In a litter box drum that tips over by 178°, this part passes clean grains, up to 12 mm long, into a pocket behind it and guides clumps to a port 230 mm wide. Use a plane 115 mm from the drum's axis: x from mid-length, s up the plane from its point nearest the axis. The mouth cuts the plane at s = 162; a lining frame ends at s = −155. Ledges 2.8 mm behind the plane start at x = ±190, from s = −115 to 32. Catches start at x = ±199.4, s = −30. Tracks start there too, on a plane turned 58° toward the mouth, 85 mm from the axis. A keeper bar, 280 mm long, stands at s = 145, 8 mm behind. Stops just above the catches, from x = ±199.4 and s = −24.7, keep the part from sliding out when the mouth is down. Collars round the drum's axis, 64 mm across, reach in to x = ±200, and the part must clear them on its way in and out. The drum's inside radius is 202 mm at mid-length, about 170 mm at x = 195. The pocket holds 4.5 kg of litter. The owner removes the part through the mouth, without tools; 40,000 a year.

Sifting, guiding clumps and closing the pocket can all be done by one ABS moulding, 2.5 mm thick, which leaves no joints to clog.

Five rows of 6 x 16 mm slots fill the lower part, from s = −152 to −56. They pass a 12 mm grain lengthwise. Above them the face is closed, but for slits 2 to 3 mm wide round the latches, so clumps slide on while the grains have already gone. Two wings fold forward and narrow the way to 210 mm at the mouth, inside the port's width.

The litter's 44 N bears on a wide, slotted plate. Ribs stiffen it from behind, 22 mm deep along s and 12 mm deep across, standing on the bars between slots so that they block none.

At each side a sprung arm carries a tongue that reaches about 2 mm behind the catch, with a finger pad to release it. A baffle at s = 148 reaches back to the shell and hooks over the keeper, so the pocket stays shut when the litter pushes the shell outward.

The model, in build123d:

```python
"""Sieve. Sieve and pocket wall in one. It slides in through the mouth until two latches click; pressed inward, they let it out for washing"""

import math
from functools import cache
from build123d import *

WALL = 3  # the drum's wall
PANEL = 2.5  # wall of the sieve and of the lining frame
PANEL_R = PANEL / 2
ROOT_R = 0.5
DRAFT = 0.7
PLAY = 0.3
DRUM_R, DRUM_END = 205, 209
DRUM_OUTLINE = [(0, DRUM_R), (55, 204), (105, 202.5), (145, 198.5), (170, 192.5), (187, 184.5), (198, 173), (203, 158), (206.3, 135), (208.3, 100), (DRUM_END, 55)]
MOUTH = (42, 95.5)
MOUTH_DRAFT = 1
SIEVE = (158, 115)
TRACK = (100, 85)
WING_FOLD, WING_ANGLE = ((205, 25), (105, 163)), 70  # the sieve's wings funnel clumps to the port
SLOT_W, SLOT_L, SLOT_PITCH, SLOT_ROWS, SLOT_REACH = 6, 16, 9, (-64, -84, -104, -124, -144), 184
SIEVE_HALF, WING_HALF, SIEVE_FOOT, SIEVE_TOE = 199, 203, -154.5, -158.5  # the flat is narrow, to pass the collars
SIEVE_RIBS, CROSS_RIBS, RIB_H = ((58.5, 132), (175.5, 95)), ((-114, 351), (-50, 351), (50, 351), (120, 250)), (22, 12)  # (x, end), (place, length)
BAFFLE_AT = 148
LATCH_AT, LATCH_ROOT, LATCH_T, LATCH_H, LATCH_PAD, TONGUE = -30, 12, 3, 9, (14, 16), (2.5, 10)
LINER_T = 1.5
FRAME_INSET = WALL + 0.85 * LINER_T  # the frame squeezes the liner's hem against the shell
FIT_DRAFT = 0.6


def sin(degrees):
    return math.sin(math.radians(degrees))


def cos(degrees):
    return math.cos(math.radians(degrees))


def tan(degrees):
    return math.tan(math.radians(degrees))


def polar(radius, angle):
    return radius * cos(angle), radius * sin(angle)


def chord(angle, distance):
    """A cross piece's frame in the drum: x along the axis, z away from it."""
    return Plane((0, *polar(distance, angle)), x_dir=(1, 0, 0), z_dir=(0, *polar(1, angle))).location


WING_TURN = math.degrees(math.atan2(WING_FOLD[0][0] - WING_FOLD[1][0], WING_FOLD[1][1] - WING_FOLD[0][1]))
WINGS = [Pos(side * WING_FOLD[0][0], WING_FOLD[0][1]) * Rot(0, 0, side * WING_TURN) * Rot(0, side * WING_ANGLE, 0) for side in (-1, 1)]


class Pad(BasePartObject):
    """A rib or pocket, w by h with corners r at z0, that widens by draft a side on its way to z1."""

    def __init__(self, w, h, z0, z1, r=0, draft=DRAFT, mode=Mode.ADD):
        outline = Face.make_rect(w, h, Plane((0, 0, z0), x_dir=(1, 0, 0), z_dir=(0, 0, z1 - z0)))
        if r:
            outline = outline.fillet_2d(r, outline.vertices())
        way = (0, 0, z1 - z0)
        if draft and r:
            solid = Solid.extrude_taper(outline, way, -draft) if draft < 0 else widened(w, h, r, z0, z1, draft)
        elif draft:
            grow = 2 * abs(z1 - z0) * tan(draft)
            solid = Solid.make_loft([Wire.make_rect(w, h, Plane.XY.offset(z0)), Wire.make_rect(w + grow, h + grow, Plane.XY.offset(z1))], ruled=True)
        else:
            solid = Solid.extrude(outline, way)
        super().__init__(solid, mode=mode)


def widened(w, h, r, z0, z1, draft):
    grow = abs(z1 - z0) * tan(draft)
    outline = Face.make_rect(w + 2 * grow, h + 2 * grow, Plane((0, 0, z1), x_dir=(1, 0, 0), z_dir=(0, 0, z0 - z1)))
    return Solid.extrude_taper(outline.fillet_2d(r + grow, outline.vertices()), (0, 0, z0 - z1), draft)


def corners(piece, inside=False):
    """The edges at which a piece's faces meet at 45 degrees or more: its outside corners, or its inside ones."""
    met, sharp = {}, ShapeList()
    for face in piece.faces():
        for edge in face.edges():
            if edge in met:
                one, other = met[edge].normal_at(edge @ 0.5), face.normal_at(edge @ 0.5)
                if one.get_angle(other) > 45 and (one.cross(other).dot(edge % 0.5) > 0) == inside:
                    sharp.append(edge)
            met[edge] = face
    return sharp


def beyond(place, z=0):
    """All that lies above z in a frame."""
    return place * Solid.make_box(1200, 1200, 600, Plane((-600, -600, z)))


def offset_outline(points, inset, last_way):
    """Points and end directions of a curve of the drum, moved inward by inset."""
    ways = [polar(1, -1), last_way]
    curve = Edge.make_spline([Vector(p) for p in points], [Vector(w) for w in ways])
    spots = [(curve.position_at(k / 28), curve.tangent_at(k / 28)) for k in range(29)]
    moved = [(p.X + inset * t.Y, p.Y - inset * t.X) for p, t in spots]
    return [(0, DRUM_R - inset), *moved[1:]], ways


def revolved(points, ways, sides):
    with BuildPart() as body:
        with BuildSketch(Plane.XZ):
            with BuildLine():
                for side in sides:
                    Spline([(side * x, r) for x, r in points], tangents=[(side * x, r) for x, r in ways])
                    Polyline((side * points[-1][0], points[-1][1]), (side * points[-1][0], 0), (0, 0))
                if len(sides) == 1:
                    Line((0, 0), points[0])
            make_face()
        revolve(axis=Axis.X)
    return body.part


@cache
def drum_body(inset, sides=(-1, 1)):
    """The drum as one solid, smaller all round by inset."""
    return revolved(*offset_outline(DRUM_OUTLINE, inset, (0, -1)), sides)


def mouth_cut(side, deeper=0):
    return beyond(chord(*MOUTH) * Rot(0, side * MOUTH_DRAFT, 0), -deeper)


def drum_room(where, inset=WALL + PLAY):
    """The inside of the drum, in a cross piece's frame."""
    return chord(*where).inverse() * drum_body(inset)


@cache
def sieve_back(depth):
    """All that lies behind the sieve's face by more than depth: the flat, its two wings and the caps that close them at the mouth."""
    with BuildPart() as back:
        add(beyond(Pos(), depth) + beyond(WINGS[1], depth))
        Pad(2 * DRUM_END + 40, 2 * DRUM_R + 40, 100, -170, draft=0, mode=Mode.INTERSECT)
        split(bisect_by=Plane.YZ)
        fillet(corners(back, inside=True), PANEL_R + depth)
        for side in (-1, 1):
            add(chord(*SIEVE).inverse() * mouth_cut(side, depth + PLAY), mode=Mode.SUBTRACT)
        fillet(corners(back).filter_by_position(Axis.X, 1, DRUM_END).filter_by_position(Axis.Y, 0, DRUM_R).filter_by_position(Axis.Z, -100, 10), PANEL_R + PANEL - depth)
        mirror(about=Plane.YZ)
    return back.part


def beside_sieve():
    """The room at both sides of the sieve's flat, in front of the tracks."""
    with BuildPart() as room:
        with GridLocations(2 * SIEVE_HALF + 100, 1, 2, 1):
            Box(100, 600, 400)
        add(beyond(chord(*SIEVE).inverse() * chord(*TRACK)), mode=Mode.SUBTRACT)
    return room.part


outline, _ = offset_outline(DRUM_OUTLINE, WALL + 7, (0, -1))
slots = []
for s in SLOT_ROWS:
    reach = min(SLOT_REACH, max(x for x, r in outline if r > math.hypot(SIEVE[1], s - SLOT_L / 2)))
    count = int((reach - SLOT_W / 2) / SLOT_PITCH)
    slots += [(k * SLOT_PITCH, s) for k in range(-count, count + 1)]
arm_x, pad_x, arm_end = SIEVE_HALF - LATCH_T / 2, SIEVE_HALF - LATCH_PAD[0] / 2, LATCH_AT - LATCH_PAD[1] / 2
with BuildPart() as pocket:
    add(sieve_back(PANEL))
    for x, end in SIEVE_RIBS:
        with Locations((0, (SIEVE_FOOT + 1.5 + end) / 2)), GridLocations(2 * x, 1, 2, 1):
            Pad(1.3, end - SIEVE_FOOT - 1.5, PANEL + RIB_H[0], -60, draft=0.55, mode=Mode.SUBTRACT)
    for s, length in CROSS_RIBS:
        with Locations((0, s)):
            Pad(length, 1.3, PANEL + RIB_H[1], -60, draft=0.55, mode=Mode.SUBTRACT)
    roots = corners(pocket).filter_by_position(Axis.X, -SLOT_REACH, SLOT_REACH).filter_by_position(Axis.Y, SIEVE_TOE, -SIEVE_FOOT)
    fillet(roots.filter_by_position(Axis.Z, PANEL - 0.5, RIB_H[1]), ROOT_R)
    with Locations((0, BAFFLE_AT)):  # the baffle reaches to the shell behind the mouth, and shuts the pocket
        Pad(2 * DRUM_END, 1.3, PANEL + RIB_H[0], -40, draft=0.55, mode=Mode.SUBTRACT)
with BuildPart() as sieve:
    add(drum_room(SIEVE))
    add(sieve_back(0), mode=Mode.INTERSECT)
    Pad(2 * WING_HALF, 600, 40, -140, 1, FIT_DRAFT, mode=Mode.INTERSECT)
    add(beside_sieve(), mode=Mode.SUBTRACT)
    with BuildPart(mode=Mode.SUBTRACT):  # its foot stands on the liner frame, and laps over it
        with Locations((0, SIEVE_FOOT - 20)):
            Pad(2 * DRUM_END, 40, -1, 40, draft=0)
        add(drum_room(SIEVE, FRAME_INSET + PANEL + PLAY), mode=Mode.SUBTRACT)
    split(bisect_by=Plane((0, SIEVE_TOE, 0), z_dir=(0, 1, 0)))
    with Locations((0, (arm_end + 0.5 + 2 * WING_FOLD[0][1]) / 2)), GridLocations(2 * arm_x, 1, 2, 1):  # blades that stiffen the arms
        Pad(LATCH_T - 0.6, 2 * WING_FOLD[0][1] - arm_end - 0.5, -LATCH_H, 1)
    fillet(corners(sieve, inside=True).filter_by(lambda e: e.length > 60 and abs(e.center().X) < arm_x), ROOT_R)
    with Locations((0, LATCH_AT)), GridLocations(2 * (SIEVE_HALF - LATCH_PAD[0] + 1.5), 1, 2, 1):  # for the finger
        Pad(2, LATCH_PAD[1] - 1, -LATCH_H - 3, 1, 0.8)
    with BuildSketch(Plane.XY.offset(-1)):  # slits round the latches
        with Locations((arm_x - LATCH_T, (LATCH_AT + LATCH_ROOT) / 2)):
            RectangleRounded(LATCH_T, LATCH_ROOT - LATCH_AT, 1)
        with Locations((pad_x, LATCH_AT)):
            RectangleRounded(LATCH_PAD[0] + 2 * LATCH_T, LATCH_PAD[1] + 4, 1)
            Rectangle(*LATCH_PAD, mode=Mode.SUBTRACT)
        with Locations((arm_x + LATCH_T, LATCH_AT + LATCH_ROOT)):
            Rectangle(3 * LATCH_T, LATCH_PAD[1], mode=Mode.SUBTRACT)
        mirror(about=Plane.YZ)
    extrude(amount=PANEL + 2, mode=Mode.SUBTRACT)
    add(pocket.part, mode=Mode.SUBTRACT)
    with Locations((0, LATCH_AT)), GridLocations(2 * SIEVE_HALF, 1, 2, 1):
        Pad(2 * TONGUE[0], TONGUE[1], 0, PANEL, 1, 0)
    with BuildSketch(Plane.XY.offset(-1)):
        with Locations(*slots):
            SlotOverall(SLOT_L, SLOT_W, rotation=90)
    extrude(amount=PANEL + 2, mode=Mode.SUBTRACT)

result = sieve.part
```
